The crossbar of a two-jaw gear puller carries a central screw and two sliding arms. Heights are from its underside, distances from the screw's axis.

- Screw: M20 x 2, 211 mm long under its head, with 160 mm of travel at full thread engagement. Its top 4 mm is an 18.6 mm neck with a 0.8 mm root radius. The head must land flat.
- Arms: each slider is 33 mm wide and grips a rail 23 mm wide and 9 mm tall. Its lips hook over the rail to 8 mm from the middle plane and rise to 20 mm.
- The sliders' centres go from 40 to 93 mm out, wholly on the rail, and slide off the ends.
- Load: 60 kN on the screw; 30 kN down on each arm at 69 mm, or at 117 mm with the arms reversed.
- Length 220 mm at most; damp, oily use.
- 8,000 a year.

The bar is a beam loaded at both ends, so it is deepest at the hub, which is 50 mm tall and 43 mm across. Each wing has the 23 x 9 mm rail below and a 12 mm thick web with a sloping top. At 69 mm the bending at the hub is 30 kN x 48 mm, about 290 MPa.

It is drop forged in 42CrMo4, parted in the plane of the wings, milled on the rail, hardened to about 42 HRC, zinc plated and baked. The webs meet the hub on a 6 mm radius to ease the stress there. With the arms reversed the bending doubles to about 580 MPa, and I expect local yield at the hub above about 62 kN in all, only 3% over the 60 kN. A hub 44 mm tall and 39 mm across, with 5 mm webs and 11 mm thick beads along their tops, would see about 1000 MPa and yield from about 36 kN, 40% short. The rail's ledges start 25 mm out and its milled sides 20.5 mm, so that their cutters clear the hub.

The 50 mm tall hub leaves 161 mm of travel. A 20.2 mm counterbore, 5 mm deep, clears the neck and its radius.

The rail is 219 mm long, flush with the sliders at 93 mm.

The part in CadQuery (millimetres):

```python
"""Crossbar."""

from math import radians, tan
import cadquery as cq

DRAFT, EDGE_R, CORNER_R, STOCK = 6, 1.5, 2, 1
BAR_L, WING_SLOPE, WING_END_R = 219, 8.5, 21
HUB_D, HUB_H, HUB_SHOULDER, SHOULDER_R, BLEND_R = 43, 50, 3, 3, 6
RAIL_H, BAND_TOP, END_CHAMFER = 9, 11.5, 1
RAIL_W, WEB_T, BAND_W = 23, 12, 13
RAIL_START, RAIL_CUTTER_D = 20.5, 7.938  # run-out of the rail's milled sides
LEDGE_START, LEDGE_CUTTER_D, LEDGE_R = 25, 11.113, 1.524  # run-out and root of its ledges
MOUTH = 0.7  # countersink at the thread's lower end
NECK_BORE_D, NECK_BORE_L = 20.2, 5  # it takes the screw's neck, so the head lands flat on the hub
THREAD_D = 20
RISE = tan(radians(DRAFT))
END_RUN = END_CHAMFER + RAIL_W / 2 * RISE  # at the parting, where the drafted end stands out


def both_sides(half):
    """A whole closed outline from the corners of its right half."""
    return [*half, *[(-x, y) for x, y in reversed(half) if x], half[0]]


def crossbar_forging():
    """The forging's half toward -y."""
    slope, end, foot, ridge = radians(WING_SLOPE), BAR_L / 2, -10, HUB_H - 0.5
    hub_r, web_y, rail_y = HUB_D / 2, WEB_T / 2, RAIL_W / 2 + STOCK
    rail_top = BAND_TOP + BAND_W / 2 * RISE
    front = cq.Workplane("XZ").rect(2 * BAR_L, 4 * HUB_H).extrude(2 * HUB_D)

    outline = (
        cq.Sketch()
        .polygon(both_sides([(end, foot), (end, ridge - end * tan(slope)), (0, ridge)]))
        .vertices(">>Y[1]").fillet(WING_END_R)
    )
    section = (  # rail and web
        cq.Sketch()
        .polygon(both_sides([(rail_y, foot), (rail_y, rail_top - rail_y * RISE), (web_y, rail_top - web_y * RISE),
                             (web_y, HUB_H)]))
        .vertices("not(<Y or >Y)").fillet(CORNER_R)
    )
    blank = cq.Workplane("XZ").placeSketch(outline).extrude(rail_y + 1, taper=DRAFT)
    wings = blank.intersect(cq.Workplane("YZ").placeSketch(section).extrude(BAR_L, both=True))
    wings = wings.edges("not |X").filter(lambda e: e.BoundingBox().ymax < -1).fillet(EDGE_R)
    webs = (  # their inner ends, without the rail
        blank.intersect(cq.Workplane().box(2 * HUB_D, WEB_T, 4 * HUB_H))
        .edges("not(|X or |Z)").filter(lambda e: e.BoundingBox().ymax < -1).fillet(EDGE_R)
    )

    hub = (
        cq.Sketch()
        .polygon([(0, foot), (hub_r, foot), (hub_r, HUB_H - HUB_SHOULDER),
                  (hub_r - 4 / 3 * HUB_SHOULDER, HUB_H), (0, HUB_H), (0, foot)])
        .vertices(">>Y[1]").fillet(SHOULDER_R)
    )
    bar = (
        cq.Workplane("XZ").placeSketch(hub).revolve(360, (0, 0, 0), (0, 1, 0))
        .intersect(front)
        .union(webs)
        # one level foot, on which the blends can end
        .intersect(cq.Workplane(origin=(0, 0, foot / 2)).box(4 * HUB_D, 4 * HUB_D, 2 * HUB_H, centered=(True, True, False)))
    )
    bar = (  # the webs blend into the hub
        bar.edges()
        .filter(lambda e: e.Center().y < -0.5 and hub_r / 2 < abs(e.Center().x) < hub_r)
        .fillet(BLEND_R)
    )
    return bar.union(wings)


ledges = (  # the room above the ledges
    cq.Workplane("XY", origin=(0, 0, RAIL_H))
    .rarray(2 * LEDGE_START + BAR_L, BAND_W + LEDGE_CUTTER_D, 2, 2)
    .slot2D(BAR_L + LEDGE_CUTTER_D, LEDGE_CUTTER_D)
    .extrude(HUB_H)
    .faces("<Z").edges().fillet(LEDGE_R)
)
rail_sides = (  # the rail's sides
    cq.Workplane()
    .rarray(2 * RAIL_START + BAR_L, RAIL_W + RAIL_CUTTER_D, 2, 2)
    .slot2D(BAR_L + RAIL_CUTTER_D, RAIL_CUTTER_D)
    .extrude(BAND_TOP + STOCK)
)
lead_ins = (  # lead-in for the arms at both ends
    cq.Workplane("XZ")
    .rarray(BAR_L, 1, 2, 1)
    .polygon(4, 2 * END_RUN)
    .extrude(RAIL_W, both=True)
)

bar = (
    crossbar_forging()
    .intersect(cq.Workplane().box(2 * BAR_L, 6 * HUB_D, 2 * HUB_H, centered=(True, True, False)))
    .cut(rail_sides)
    .cut(ledges)
    .cut(lead_ins)
    .mirror("XZ", union=True)
)
underside = cq.Workplane(cq.Plane((0, 0, 0), (1, 0, 0), (0, 0, -1)))
bar = bar.copyWorkplane(underside).cskHole(THREAD_D, THREAD_D + 2 * MOUTH, 90)
hub_top = cq.Workplane("XY", origin=(0, 0, HUB_H))
bar = bar.copyWorkplane(hub_top).hole(NECK_BORE_D, NECK_BORE_L)

result = bar
```
